Design the plate that holds up a rivet spinner. Take the middle of its foot, on top of the base, as datum. The base has a slot 24.2 × 8.2 mm there, 10 mm deep. At 113 mm up lies the underside of a shelf, 108 × 28 × 3 mm, its length along the plate, with two holes 8.2 mm square at 76 mm centres. Two bosses sit flat on the shelf, and the spinner pushes them apart with 2 kN on an axis 18 mm above its underside. The crank adds 3 N m about that axis and 47 N sideways. An 8 mm arm plate is welded to the right face over the full height, about 18 mm behind the middle. A bench bolt's head, 14.7 mm across corners, is centred 42 mm in front of the datum and 9.6 mm to the left of the plate's mid-plane, and a spanner must reach it. Quantity: 3,000 a year.

The spinner tries to bend the shelf, so the plate stands edgewise under the axis and takes that bending in its depth. With 8 mm of S355, 2,000 N × 74.5 mm over 17,000 mm³ is 9 MPa, plus 2 MPa of pull. The base's slot sets the thickness.

The top is 96 mm long, to reach well under both bosses. The foot cannot be: the bolt's centre is only 5.6 mm from the plate's face, and its head needs 7.3 mm. So the foot is 56 mm long, stays so for 50 mm, then widens to the top. It still covers the arm's weld. Sideways, the crank's 9 N m gives about 15 MPa at the foot.

It is laser-cut in one outline with its tabs. The foot tab goes 5 mm into the base. The two top tabs are 8 mm wide and 2.5 mm high, so they end 0.5 mm below the shelf's top and the bosses lie flat.

The part in FreeCAD (millimetres):

```python
"""Upright, lying on its left face: X runs to the rear and Y up; the brief's datum is at (0, 0, PLATE_T / 2)."""

import FreeCAD as App
import Part
from FreeCAD import Vector

EDGE = 0.5
BASE_T = 10
PLATE_T = 8
PLATE_H = 113
KNEE_H = 50
UPRIGHT_FOOT, UPRIGHT_TOP = 56, 96  # the plate's length at its foot and at its top
FOOT_TAB = 24
TOP_TAB = 8
TAB_SPAN = 76
SHELF_T = 3

outline = Part.makePolygon([
    Vector(-UPRIGHT_FOOT / 2, 0, 0),
    Vector(UPRIGHT_FOOT / 2, 0, 0),
    Vector(UPRIGHT_FOOT / 2, KNEE_H, 0),
    Vector(UPRIGHT_TOP / 2, PLATE_H, 0),
    Vector(-UPRIGHT_TOP / 2, PLATE_H, 0),
    Vector(-UPRIGHT_FOOT / 2, KNEE_H, 0),
    Vector(-UPRIGHT_FOOT / 2, 0, 0),
])
plate = Part.Face(outline).extrude(Vector(0, 0, PLATE_T))
foot_tab = Part.makeBox(FOOT_TAB, BASE_T, PLATE_T, Vector(-FOOT_TAB / 2, -BASE_T / 2, 0))
top_tabs = [
    Part.makeBox(
        TOP_TAB, 2 * (SHELF_T - EDGE), PLATE_T,
        Vector(x - TOP_TAB / 2, PLATE_H - (SHELF_T - EDGE), 0),
    )
    for x in (-TAB_SPAN / 2, TAB_SPAN / 2)
]

result = plate.multiFuse([foot_tab] + top_tabs).removeSplitter()
Part.show(result)
```
